Design the platform that carries a handheld computer on a small indoor rover. The computer in its sleeve measures 130 x 86 x 26 mm and weighs 0.33 kg. A user must be able to take it off without tools.

Datum: the point on the flat top of the gear carrier below that lies over the gears' common apex, x across, y to the rear. The carrier offers M3 threads at x ±31, y 18 and 35. Gear teeth rise 1 mm above its top within x ±15, y -7 to 15. The computer lies from y -26 to 104. Its serial plug sticks out at the rear, within x ±20 and 7 to 18 mm above the platform's top. At x -46 to -38 the boss of an axle stands less than 0.2 mm ahead of the sleeve's rounded front corner.

The surface rises 14° to the rear, but the rover tips back by up to 52° and lands hard: allow 10 N rearward. Leads run beside the platform, so keep within x ±46 ahead of y 50, and within ±52 behind it. Indoors, five a year.

A flat plate does the job: 3 mm 6061, laser-cut, 86 mm wide like the sleeve and 126 mm long. Four countersunk M3 screws leave its top flush, so the computer lies flat.

A 38 x 26 mm window clears the gear teeth, which would otherwise touch the underside. A second window, 60 x 40 mm, takes out 19 g.

A releasable tie at y 96 holds the computer down. The plate has 3 mm ears there, each with a 5 mm notch as deep as the ear. The tie drops in flush with the plate's side and cannot creep along.

A tie alone would let the sleeve slide when the rover tips back. Two M3 threads at x ±29, y 106.75 therefore take hexagon posts, 5.5 mm across flats, whose faces stand right behind the sleeve at y 104, on either side of its plug. But a post that comes tight with a corner forward reaches y 103.6, and would push the sleeve 0.4 mm forward, into the axle's boss. Both threads must therefore move 1 mm to the rear of where they are drawn, to y 107.75: even a corner then stays behind the sleeve, at y 104.6.

The model, in build123d:

```python
"""Deck."""

import math
from collections import namedtuple
from functools import cache
from build123d import *

PITCH = {2: 0.4, 3: 0.5, 4: 0.7, 5: 0.8, 6: 1, 8: 1.25, 22: 1}
CLEARANCE = {2: 2.4, 3: 3.4, 4: 4.5, 5: 5.5}
SUNK_HEAD = 2.24                   # ISO 10642 head, times the thread
LEAD_IN = 0.3
Z = Vector(0, 0, 1)
Bore = namedtuple("Bore", "kind d at along depth through")


def across(kind, d, points, thickness, below=False):
    """Holes through a plate that lies on z = 0. kind: "plain", "clear", "sunk", "tap" or "ream"; d is the thread for clear, sunk and tap."""
    return [Bore(kind, d, Vector(x, y, 0 if below else thickness), Z if below else -Z, thickness, True) for x, y in points]


def drill_size(hole):
    """The drill that goes in first."""
    if hole.kind == "tap":
        return round(hole.d - PITCH[hole.d], 1)
    if hole.kind in ("ream", "mouth"):
        return round(hole.d - (0.2 if hole.d < 9 else 0.3), 1)
    return hole.d if hole.kind == "plain" else CLEARANCE[hole.d]


def drill_depth(hole):
    """To the end of the drill's full diameter: a blind tap needs three pitches more, a reamer a millimetre."""
    return hole.depth + (0 if hole.through else {"tap": 3 * PITCH.get(hole.d, 0), "ream": 1}.get(hole.kind, 0))


def mouth_size(hole):
    return {"sunk": SUNK_HEAD * hole.d, "ream": hole.d + 2 * LEAD_IN, "mouth": hole.d + 2 * LEAD_IN}.get(hole.kind)


def cut_holes(holes):
    """Cuts a table of holes in the piece that is being built."""
    tools = []
    for hole in holes:
        r = (hole.d if hole.kind in ("tap", "ream", "mouth") else drill_size(hole)) / 2
        core, mouth, deep = drill_size(hole) / 2, (mouth_size(hole) or 2 * r) / 2, drill_depth(hole)
        points = [(0, 0), (mouth, 0), (r, mouth - r), (r, hole.depth)]
        points += [(0, deep)] if hole.through else [(core, hole.depth), (core, deep), (0, deep + core / math.tan(math.radians(59)))]
        section = Face(Wire.make_polygon([(a, 0, b) for a, b in dict.fromkeys(points)]))
        tools.append(Plane(hole.at, z_dir=hole.along) * Solid.revolve(section, 360, Axis.Z))
    add(tools, mode=Mode.SUBTRACT)


CARRIER_FRONT = -13
DECK_SCREWS = [(x, y) for x in (-31, 31) for y in (18, 35)]
PDA_L = 130
PDA_FRONT = -26
STANDOFF_AF = 5.5
DECK_T, DECK_W, DECK_REAR = 3, 86, 113
STRAP_Y = 96
STRAP_W = 4
DECK_EAR_W, DECK_EAR_L = 3, 25     # a notch in each ear keeps the tie in its place
DECK_STOPS = [(x, PDA_FRONT + PDA_L + STANDOFF_AF / 2) for x in (-29, 29)]       # two posts hold the handheld when the rover tips back
DECK_HOLES = across("sunk", 3, DECK_SCREWS, DECK_T) + across("tap", 3, DECK_STOPS, DECK_T)


@cache
def make_deck():
    with BuildPart() as deck:
        with BuildSketch():
            with Locations((0, (CARRIER_FRONT + DECK_REAR) / 2)):
                RectangleRounded(DECK_W, DECK_REAR - CARRIER_FRONT, 3)
            with Locations((0, DECK_REAR - DECK_EAR_L / 2)):
                RectangleRounded(DECK_W + 2 * DECK_EAR_W, DECK_EAR_L, 2)
            with Locations(*[(s * (DECK_W / 2 + DECK_EAR_W), STRAP_Y) for s in (-1, 1)]):
                Rectangle(2 * DECK_EAR_W, STRAP_W + 1, mode=Mode.SUBTRACT)
            with Locations((0, 5)):                # over the gears
                RectangleRounded(38, 26, 4, mode=Mode.SUBTRACT)
            with Locations((0, 67)):
                RectangleRounded(60, 40, 8, mode=Mode.SUBTRACT)
        extrude(amount=DECK_T)
        cut_holes(DECK_HOLES)
    return deck.part


result = make_deck()
```
